Inside a toy rover's gearbox, one gear must take the drive from an idler and pass it on, round a right angle, to an upright shaft that spins a dish. The idler has 28 teeth, module 0.5, shift +0.25, at 15.05 mm from our shaft; we turn at 64 rpm and the idler at 73. The upright shaft crosses our axis and carries a 10-tooth spur pinion, module 0.6, shift +0.3, which should make about 121 rpm. Its teeth reach from 5 to 7.3 mm from our axis.

Take the gear's outer end face as datum. The pinion's axis is 5.5 mm inward from it, and our steel shaft, 2 mm and knurled, has its 3 mm shoulder at 4 mm. The shaft turns with the gear and drives the toy's drill through a second crown gear at its far end. A 5 mm boss on the case, round the shaft, takes the thrust on the datum face. If the dish or the drill is held while a child pushes the toy, up to 67 mN m can go through the gear. Volume is 100,000 a year.

Two meshes in 4 mm of length call for one piece with both sets of teeth, and injection-moulded acetal gives that without cutting. The spur side has 32 teeth of module 0.5, from 28 x 73 / 64, with a shift of -0.25 to suit the idler; it is 1.54 mm wide.

On its inner face stand 19 crown teeth of module 0.6, which give the dish 63.6 x 1.9 = 121 rpm. Their pitch plane lies 3 mm from the pinion's axis, the pinion's pitch radius. The teeth run from 5.5 to 6.8 mm out, inside the pinion's length at both ends, so it may shift a little along its shaft. With the dish held, a push brings up to 67 / 5.7 = 12 N on them, which is to be tested.

A 4.8 mm hub reaches to the shaft's shoulder, so pressing home sets the crown's place. The bore is 1.92 mm, 0.08 under the knurled end. With the drill held, this grip must pass the 67 mN m: 67 N at the shaft's 1 mm radius, or 2.9 MPa of shear over 3.7 mm of bore, which is to be tested too. The gate lies in a 0.5 mm hollow in the outer face, clear of the surface that takes the thrust.

The part in CadQuery (millimetres):

```python
"""Inner crown gear. The origin is on the crown's pitch plane."""

import math
import cadquery as cq


def polar(radius, angle):
    return (radius * math.cos(math.radians(angle)), radius * math.sin(math.radians(angle)))


DRAFT = 0.6
GEAR_GRIP = 0.08
LEAD_IN = 0.3
MODULE = 0.5
PRESSURE_ANGLE = 20
BACKLASH = 0.08
SHIFT = 0.25
CROSS_TEETH = 32
ADDENDUM, DEDENDUM = 1, 1.24  # modules: contact ratio 1.1 or more, with each gear pushed to the far side of its pin
CROWN_MODULE, CROWN_SHIFT, CROWN_ADDENDUM, CROWN_DEDENDUM, CROWN_LAND = 0.6, 0.3, 0.5, 0.96, 0.24  # the shift is the pinions'
INNER_CROWN_TEETH = 19
DISH_TEETH = 10
CROWN_BAND = (0.96, 1.06, 1.19)
PIN_D = 2
WEB_RECESS = 0.5
CASE_SHALLOW = 5.8
GEAR_FLOOR = -5.5
INNER_CROWN_AT = -CROWN_MODULE * DISH_TEETH / 2
CROSS_SHOULDERS = (-1.5, CASE_SHALLOW + 0.5)
CROWN_HUB_D = 4.8
AXLE_BOSS_D = 5


def turned(z, profile):
    """Revolves a profile of (radius, height) about the z axis, from the level z."""
    return cq.Workplane("XZ", origin=(0, 0, z)).polyline(profile).close().revolve(360, (0, 0), (0, 1))


def bore(z, d, depth, lead=LEAD_IN):
    """A hole with a lead-in, downward from the level z."""
    r = d / 2
    return turned(z, [(0, 0), (r + lead, 0), (r, -lead), (r, -depth), (0, -depth)])


def involute(angle):
    return math.tan(angle) - angle


def half_tooth(teeth, shift, r, module):
    """Half the angle, in radians, that a tooth takes up at the radius r."""
    pitch, alpha = module * teeth / 2, math.radians(PRESSURE_ANGLE)
    thick = module * (math.pi / 2 + 2 * shift * math.tan(alpha)) - BACKLASH / 2
    return thick / (2 * pitch) + involute(alpha) - involute(math.acos(min(pitch * math.cos(alpha) / r, 1)))


def tip_radius(teeth, shift, module=MODULE):
    return module * (teeth / 2 + shift + ADDENDUM)


def spur(plane, teeth, shift, module=MODULE):
    """An involute spur gear's outline, with a tooth on +x."""
    tip, root = tip_radius(teeth, shift, module), module * (teeth / 2 + shift - DEDENDUM)
    start = module * teeth / 2 * math.cos(math.radians(PRESSURE_ANGLE))
    radii = [root, start, (start + tip) / 2, tip]
    sketch, step = plane, 360 / teeth
    for k in range(teeth):
        rise, fall = (
            [polar(r, k * step + way * math.degrees(half_tooth(teeth, shift, r, module))) for r in radii]
            for way in (-1, 1)
        )
        sketch = sketch.lineTo(*rise[0]) if k else sketch.moveTo(*rise[0])
        sketch = (
            sketch.lineTo(*rise[1])
            .threePointArc(rise[2], rise[3])
            .lineTo(*fall[3])
            .threePointArc(fall[2], fall[1])
            .lineTo(*fall[0])
        )
    return sketch.close()


def crown_tooth(teeth, pinion_teeth):
    """A face tooth for a pinion, about the pitch plane z = 0; the pressure angle grows from the inside out, and the tip falls where it would be sharp."""
    sections, pinion_r, root = [], CROWN_MODULE * pinion_teeth / 2, -CROWN_DEDENDUM - 0.05
    for share in CROWN_BAND:
        running, half_pitch = pinion_r * share, math.pi * CROWN_MODULE * share / 2
        slope = math.tan(math.acos(math.cos(math.radians(PRESSURE_ANGLE)) / share))
        half = half_pitch - running * half_tooth(pinion_teeth, CROWN_SHIFT, running, CROWN_MODULE) - BACKLASH
        rolling = pinion_r - running
        tip = min(CROWN_ADDENDUM, rolling + (half - CROWN_LAND / 2) / slope)
        flank = [(min(half - (z - rolling) * slope, half_pitch - CROWN_LAND / 2), z) for z in (root, tip)]
        x = CROWN_MODULE * teeth / 2 * share
        points = [*flank, *((-y, z) for y, z in reversed(flank))]
        sections.append(cq.Wire.makePolygon([cq.Vector(x, y, z) for y, z in points], close=True))
    return cq.Workplane(obj=cq.Solid.makeLoft(sections, True))


def web(z, hub_d, rim_r):
    """Thins a wheel between its hub and its rim; the mould's gate lies in this hollow, off the faces that run."""
    inner, outer = hub_d / 2 + 0.4, rim_r - 1.8
    return turned(z, [(inner, 0), (outer, 0), (outer - 0.3, WEB_RECESS), (inner + 0.3, WEB_RECESS)])


back, hub_top = GEAR_FLOOR - INNER_CROWN_AT, CROSS_SHOULDERS[0] - INNER_CROWN_AT

gear = spur(cq.Workplane("XY", origin=(0, 0, back)), CROSS_TEETH, -SHIFT).extrude(-CROWN_DEDENDUM - back)

tooth = crown_tooth(INNER_CROWN_TEETH, DISH_TEETH)
for k in range(INNER_CROWN_TEETH):
    gear = gear.union(tooth.rotate((0, 0, 0), (0, 0, 1), k * 360 / INNER_CROWN_TEETH))

hub = (
    cq.Workplane("XY", origin=(0, 0, -CROWN_DEDENDUM))
    .circle(CROWN_HUB_D / 2)
    .extrude(hub_top + CROWN_DEDENDUM, taper=DRAFT)
)

result = (
    gear.union(hub)
    .cut(web(back, AXLE_BOSS_D, CROWN_MODULE * INNER_CROWN_TEETH / 2 * CROWN_BAND[-1]))
    .cut(bore(hub_top, PIN_D - GEAR_GRIP, hub_top - back))
)
```
